The narrow upper end of a truck's plastic front cover needs support from the steel cabinet door behind it. Take the door's front face and its mid height as datums. The cover is fixed by one M5 screw from the front, 51 mm above mid height, where its inner face is 81 mm in front of the door and leans forward by 2.5 degrees. Its top edge is 12 mm above the screw. A lamp inside the cover reaches up to 28 mm below the screw and must stay clear. People lean on the cover with up to 200 N. Nobody can hold a nut behind it. Indoors; 300 a year.

A strip folded twice does it: a tongue behind the cover, a level arm back to the door, and a foot down the door for the weld. The tongue leans by the same 2.5 degrees, so the plastic is not bent when the screw is tightened.

The arm's underside lies 24 mm below the screw, which passes the lamp with 4 mm to spare. The tongue ends 10 mm above the screw, hidden by the cover. A clinched M5 nut in it needs no second hand.

A push of 200 N bends the strip at the fold with 200 x 24 = 4.8 N·m. At 24 wide and 3 thick that is 130 MPa, so I take S355. The foot reaches 35 mm down the door, for a weld along both edges.

CAD program (CadQuery, mm):

```python
"""Stem bracket. Reaches from the door to the stem, which is the cover's narrow upper end.
Places are the truck's: z = 0 is the floor, and the front is toward -y. The door's front face is y = -380.28, its mid height z = 827.5."""

import math
import cadquery as cq

T2 = 2.28
T3 = 3.04
CLINCH = {3: (4.2, 6.3, 1.5), 4: (5.4, 7.9, 2), 5: (6.4, 8.7, 2), 6: (8.7, 11, 4)}  # self-clinching nuts: hole, body, height
CABINET_Y = -378
SKIN, LEAN = 3, 2.5
SKIRT = cq.Plane((0, -429, 70), (1, 0, 0), (0, -math.sin(math.radians(LEAN)), math.cos(math.radians(LEAN))))
STEM_SCREW_W = 809
STEM_GAP = 0.05


def folded(line, t, r, width):
    """Sheet of thickness t that lies left of the line, bent to an inside radius r."""
    near = [cq.Vector(y, z, 0) for y, z in line]
    ways = [(b - a).normalized() for a, b in zip(near, near[1:])]
    lefts = [cq.Vector(-w.y, w.x, 0) for w in ways]
    mitres = [lefts[0], *((a + b) * (1 / (1 + a.dot(b))) for a, b in zip(lefts, lefts[1:])), lefts[-1]]
    far = [p + m * t for p, m in zip(near, mitres)]
    outline = [(p.x, p.y) for p in near + far[::-1]]
    sheet = cq.Workplane("YZ", origin=(-width / 2, 0, 0)).polyline(outline).close().extrude(width)
    for k in range(1, len(line) - 1):
        outer, inner = (near, far) if ways[k - 1].cross(ways[k]).z > 0 else (far, near)
        for corner, radius in ((inner[k], r), (outer[k], r + t)):
            sheet = sheet.edges(cq.selectors.NearestToPointSelector((0, corner.x, corner.y))).fillet(radius)
    return sheet


STEM_SCREW = cq.Plane(SKIRT.toWorldCoords((0, 0, STEM_SCREW_W)), (1, 0, 0), SKIRT.yDir * -1)

top, knee = (SKIRT.toWorldCoords((0, SKIN + STEM_GAP, STEM_SCREW_W + w)) for w in (10, -24))
door = CABINET_Y - T2
part = folded([(top.y, top.z), (knee.y, knee.z), (door - T3, knee.z), (door - T3, knee.z - 35)], T3, 3, 24)
screw_hole = cq.Workplane(STEM_SCREW).workplane(offset=-SKIN - T3 - 1).circle(CLINCH[5][0] / 2).extrude(T3 + 2)

result = part.cut(screw_hole)
```
